- In a hand-held crane control, this part stops two opposed buttons from switching on together. It lies under both buttons' pushers and tips between them.
- Datum: the tipping axis. Its two open-topped bearings are 4.1 mm wide, with round bottoms 1.9 mm below the axis. They reach from 2.4 to 5.15 mm either side of the middle plane. A cover closes them 2.15 mm above the axis.
- Pushers: flat feet, 4.75 mm above the axis at rest, starting 10.5 mm out on each side. Their return springs start 13.8 mm out.
- One button alone must travel its full 6 mm. Each first contact closes at 3.7 mm, and the two must never close together.
- Load: 50 N on each pusher, at once.
- Room: a well at least 4.7 mm wide, its floor 9.2 mm below the axis. Live 250 V strips lie 3 mm either side of the middle plane.
- Dry, −15 to +60 °C; 40,000 a year.

The two strokes together must exceed 6 mm, or one button could not finish its travel. They must stay below 2 x 3.7 = 7.4 mm, or both contacts could close. I put the tips' tops 1.5 mm above the axis, which gives 2 x (4.75 − 1.5) = 6.5 mm.

The tips are round, 1.5 mm in radius, and centred level with the axis. One therefore rises exactly as far as the other falls, at any tilt. Their centres sit 11.5 mm out, under the flat feet, and the ends stop 0.8 mm short of the springs.

The beam is 3.8 mm thick and deepens towards the middle, where the bending grows. The stress peaks about 4.5 mm in from a tip's centre, where the beam is 3.8 mm deep: 50 x 4.5 / (3.8 x 3.8² / 6) = 25 MPa. Beside the trunnions it is about the same. Glass-filled PBT carries that, insulates beside the live strips and takes up little moisture, so the tip height holds.

The 3.8 mm trunnions are moulded on. With the mould parted in the middle plane, they draw straight out.

The model, in build123d:

```python
"""Rocker."""

from contextlib import contextmanager
from build123d import *

DRAFT = 0.6
ROCKER_ARM = 11.5
ROCKER_R = 1.5
ROCKER_T = 3.8
TRUNNION = 10
TRUNNION_R = 1.9


@contextmanager
def drafted(z0, z1, mode=Mode.ADD, angle=DRAFT, plane=Plane.XY):
    """A sketch at height z0, extruded to z1 and narrowing on the way by the draft angle."""
    base = plane.offset(z0)
    with BuildSketch(base) as sketch:
        yield sketch
    solids = [Solid.extrude(face, base.z_dir * (z1 - z0)) for face in sketch.sketch.faces()]
    if angle:
        solids = [s.draft(s.faces().filter_by(base, reverse=True), base, angle if z1 > z0 else -angle) for s in solids]
    add(solids, mode=mode)


def outline(*points):
    Polygon(*points, align=None)


def circles(d, *places):
    with Locations(*places):
        Circle(d / 2)


with BuildPart() as p:
    with drafted(0, ROCKER_T / 2, plane=Plane.XZ):
        outline((-ROCKER_ARM, 0.5), (-ROCKER_ARM, -1.4), (-3, -5), (3, -5), (ROCKER_ARM, -1.4), (ROCKER_ARM, 0.5))
        circles(2 * ROCKER_R, (-ROCKER_ARM, 0), (ROCKER_ARM, 0))
    mirror(about=Plane.XZ)
    Cylinder(TRUNNION_R, TRUNNION, rotation=(90, 0, 0))

result = p.part
```
